- Holds the upper bearing of a rudder shaft inside a dry housing, over its gear and rack.
- Datum: shaft axis on the cavity's floor; x aft, y starboard, mm. Side walls at y ±27.
- Bearing: flanged bush for a 16 seat, 10 long, flange 3 thick, on top. The shaft's clip sits at z 27.3.
- Gear: 42 across, up to z 13.5.
- Rack: y 19 to 27, z 0.1 to 14.1. It slides 12.2 each way along x and must not lift. Its head, x -51 to -36 at mid-travel, reaches in to y 2. The rod connector in the head stands up to z 15 and comes aft as far as x -30.9.
- Floor threads M4 at (-23, -20), (23, -20) and (29, 10); a 4 dowel at (30, -6), 22 tall.
- A sensor seat on top: two M3 screws at x ±17.
- Load: up to 210 N sideways at the bush.
- The bush must line up with the bearing below.
- 30 a year.

Alignment decides this part. The plate is 53.9 mm wide and fits between the cavity's walls with 0.05 mm a side, which centres it across. The dowel fixes it lengthwise, so the bush sits over the lower bearing without adjustment.

I mill it from 6061: legs and outline first, then turned over to face the top and ream the bush seat and dowel hole. It stays dry, so it needs no coating.

The clip and the bush's flange put the top face at 24.2 mm. The underside at 14.2 mm clears the rack by 0.1 mm, so the plate also keeps the rack down. The 10 mm between them is the bush's length. The rod connector stands higher than the underside, so the plate's fore edge stops at x -30, 0.9 mm short of it.

Three legs, 10 mm in diameter, stand on the floor round the screws. They miss the gear by over 4 mm and the rack by 4 mm. Two M3 threads in the top take the sensor seat. At 210 N strength isn't in question.

CAD program (FreeCAD, mm):

```python
"""Support plate. Here z = 0 is the housing's underside, 21 below the cavity's floor."""

import FreeCAD as App
import Part
from FreeCAD import Vector

DOWN = Vector(0, 0, -1)
CLEAR = {3: 3.4, 4: 4.5, 5: 5.5, 6: 6.6, 8: 9, 10: 11, 12: 13.5, 16: 16.5, 24: 24.5}
LEAD = 0.5  # lead-in chamfer of bores and shaft ends


def holes(at, way, d, depth, lead=0):
    """Like holes: their mouths, the way in, diameter and depth."""
    tools = []
    for mouth in at:
        tool = Part.makeCylinder(d / 2, depth, mouth, way)
        if lead:
            tool = tool.fuse(Part.makeCone(d / 2 + lead, d / 2, lead, mouth, way))
        tools.append(tool)
    return tools


def grid(xs, ys):
    return [(x, y) for x in xs for y in ys]


def on(z, spots):
    return [Vector(x, y, z) for x, y in spots]


BUSH_SEAT = 16
RIM = 14
BODY_HALF = 41
BODY_FLOOR = 21
RACK_T = 14
SUPPORT_X, SUPPORT_Z, SUPPORT_T, LEG_D, LEGS = (-30, 36), BODY_FLOOR + RACK_T + 0.2, 10, 10, [(-23, -20), (23, -20), (29, 10)]
SUPPORT_TOP = SUPPORT_Z + SUPPORT_T
DOWEL = 4
DOWEL_AT = (30, -6)
SEAT_SCREWS = grid((-17, 17), [0])
SUPPORT_HOLES = [
    *holes(on(SUPPORT_TOP, [(0, 0)]), DOWN, BUSH_SEAT, SUPPORT_T, lead=LEAD),
    *holes(on(SUPPORT_TOP, LEGS), DOWN, CLEAR[4], SUPPORT_TOP - BODY_FLOOR),
    *holes(on(SUPPORT_TOP, SEAT_SCREWS), DOWN, 3, SUPPORT_T),
    *holes(on(SUPPORT_TOP, [DOWEL_AT]), DOWN, DOWEL, SUPPORT_T, lead=0.3),
]

half = BODY_HALF - RIM - 0.05  # the cavity's walls centre it
plate = Part.makeBox(SUPPORT_X[1] - SUPPORT_X[0], 2 * half, SUPPORT_T, Vector(SUPPORT_X[0], -half, SUPPORT_Z))
plate = plate.makeFillet(4, [e for e in plate.Edges if e.BoundBox.ZLength > SUPPORT_T / 2])
legs = [Part.makeCylinder(LEG_D / 2, SUPPORT_Z - BODY_FLOOR, at) for at in on(BODY_FLOOR, LEGS)]
plate = plate.multiFuse(legs).removeSplitter()
for hole in SUPPORT_HOLES:
    plate = plate.cut(hole)

result = plate.removeSplitter()
Part.show(result)
```
